The visible front and sides of a refrigerator's lower door are one piece, 300,000 a year, backed by poured foam and closed by a moulded cap at each end; x counts from the door's middle, y back from the cabinet's front and z up from the door's foot. The caps slip over it with a gap that narrows, by their 0.6° of draft, from at most 0.33 mm at the rims to 0.14 mm at the skin's lower end and 0.16 mm at its upper one: their hollows suit a body 596 mm wide, with 14 mm corners and a front of 1,330 mm radius whose middle is at y = -77, and their rims lie at z = 11 and at z = 1,135, the upper one dipping to 1,125 in the middle. Behind, at y = -12, a gasket channel rests on the skin at x = ±289.5 to 292 and sinks into the foam between x = ±274.6 and 283.4, and the caps bring their own back edges beyond both rims.

The door needs a smooth painted face with one section along its height, so it is 0.46 mm DC01 steel, blanked with its notches, flanged, rolled to the bow and painted. The foam stiffens it, so the sheet can stay thin.

It runs from z = 3 to 1,141. The lower cap covers 8 mm of it and the upper cap at least 6 mm, which hides both cut edges.

Along each side a 12 mm flange turns in at the back, with a 2 mm bend. It ends at x = 286: far enough in to carry the channel's edge, and 2.6 mm clear of the part that sinks into the foam. Near the ends the flanges and the last 5 mm of the sides are notched away, at z = 11.5 and 1,134.5, so that the caps' back edges can take their place.

The model, in CadQuery:

```python
"""Lower door skin."""

from math import radians, tan
import cadquery as cq

WIDTH = 600
SKIN, FOLD = 0.46, 2  # sheet and outer bend radius
DOOR_W, DOOR_BACK, CORNER_Y, CORNER_R, BOW_R, SLANT = 596, -12, -43, 14, 1330, 12
LOWER = dict(h=1180, skin=(3, 1141), caps=("plain", "scoop"))
CAPS = {"plain": 11, "scoop": 45}  # rim
DOOR_FLANGE = 12
NOTCH = 5


def door_front(grow=0):
    """Corners of a door's bowed front, from above."""
    x, y = DOOR_W / 2 + grow, CORNER_Y - grow * tan(radians(45 - SLANT / 2))
    return [(-x, y), (0, y - x * tan(radians(SLANT))), (x, y)]


def door_block(low, high, grow=0):
    """Solid block with the door's outline and bends."""
    x, back = DOOR_W / 2 + grow, DOOR_BACK + grow
    return (
        cq.Workplane("XY", origin=(0, 0, low))
        .polyline([(-x, back), *door_front(grow), (x, back)]).close()
        .extrude(high - low)
        .edges("|Z and (not <Y) and (not >Y)").fillet(CORNER_R + grow)
        .edges("|Z and <Y").fillet(BOW_R + grow)
        .edges("|Z and >Y").fillet(FOLD + grow)
    )


door = LOWER
low, high = door["skin"]

# Bent sheet, open at both ends
result = door_block(low, high).cut(door_block(low, high, -SKIN))

# Opening between the back flanges
result = result.cut(
    cq.Workplane("XY", origin=(0, DOOR_BACK, (low + high) / 2))
    .box(DOOR_W - 2 * DOOR_FLANGE, 2 * FOLD, high - low + 2)
)

# Notches for the caps
for z, name in zip((0, door["h"]), door["caps"]):
    result = result.cut(
        cq.Workplane("XY", origin=(0, DOOR_BACK, z))
        .box(WIDTH, 2 * NOTCH, 2 * CAPS[name] + 1)
    )
```
